Where an arm leaves the drone's body, rain and pesticide must stay out. The arm is a 30 mm round tube. It passes through the middle of a 34 mm hole in a 2 mm plastic wall, and the hole is split across its middle between lower shell and cover. The wall's outer face is square to the tube at the split and leans away by 3° above and below it, toward the inside of the body.

Fill the gap and cover the split. The tube moves slightly under rotor loads and must not rub on the plastic. The part is slid along the tube before the arm goes in, and has to stay in place while shell and cover close round it. Sun, frost and a daily rinse are normal. 40,000 a year.

A soft ring suits a gap that moves, and EPDM stands sun, water and frost. The bore is 29.1 mm, 3 % under the tube, so the boot grips where it is pushed and seals without a clip.

Its inner end is a sleeve of 34 mm diameter that fills the hole. It is 4 mm long: the wall is 2 mm thick and its lean sets it back another 0.9 mm at the top of the hole, so the sleeve still reaches right through. Outside, a 39 mm flange, 3 mm thick, overlaps the edge by 2.5 mm all round and covers the split. From there the boot tapers over 5 mm toward the tube.

It is pressed from a weighed charge over a plain core. The mould parts at the flange's back, so the flash ends up against the body, out of sight.

The part in CadQuery (millimetres):

```python
"""Stem boot."""

import cadquery as cq

STEM_D = 30
BOOT_D = 34
RUBBER_FIT = 0.97

boot = (
    cq.Workplane("XZ")
    .polyline([
        (RUBBER_FIT * STEM_D / 2, -4),
        (BOOT_D / 2, -4),
        (BOOT_D / 2, 0),
        (19.5, 0),
        (19.5, 3),
        (17, 8),
        (RUBBER_FIT * STEM_D / 2, 8),
    ])
    .close()
    .revolve(360, (0, 0, 0), (0, 1, 0))
)

result = boot
```
